Four levelling feet carry a machine bed and stand outside its outline, where a spanner reaches them. This part joins each foot to the bed. Datum: the foot's vertical axis.

1. The foot has an M20 stud. A lock nut, 30 mm across flats, tightens from above.
2. The bed's outer face is 60 mm from the axis at the front feet and 55 mm at the rear feet. The part fixes to the bed's flat steel underside.
3. A stiffening rib, 9.5 mm thick, will stand on the part's top face, 55 to 57 mm to one side of the axis. It reaches 92 mm out from the bed's face.
4. Worst load on one foot: 8 kN upward.
5. Workshop floor, with oil and cleaning water.

Yearly need: 240.

A flat plate under the bed does the whole job, so it is laser-cut from 19 mm S235, tapped M20 and welded on. One shape serves front and rear.

Length comes from two needs. Outward, the plate goes 45 mm past the stud, or 100 to 105 mm from the bed, which gives the 92 mm rib a full seat. Inward, it goes 160 mm from the stud, so 100 mm or more lies under the bed for welding. The width of 130 mm leaves the rib about 3 mm inside the edge.

As a cantilever without the rib, the plate sees 8,000 N × 60 mm = 480 N·m at the bed's face. Its section of 130 × 19.05² / 6 = 7,860 mm³ brings that to 61 MPa. The thickness also gives the stud nearly one diameter of thread. Corners are rounded to 5 mm because the plate sticks out at ankle height.

CAD program (CadQuery, mm):

```python
"""Foot lug."""

import cadquery as cq

T19 = 19.05
LUG_WIDTH, LUG_NOSE, LUG_TAIL = 130, 45, 160

result = (
    cq.Workplane("XY", origin=(0, -LUG_NOSE, -T19))
    .box(LUG_WIDTH, LUG_NOSE + LUG_TAIL, T19, centered=(True, False, False))
    .edges("|Z")
    .fillet(5)
    .faces(">Z")
    .workplane(origin=(0, 0, 0))
    .hole(20)
)
```
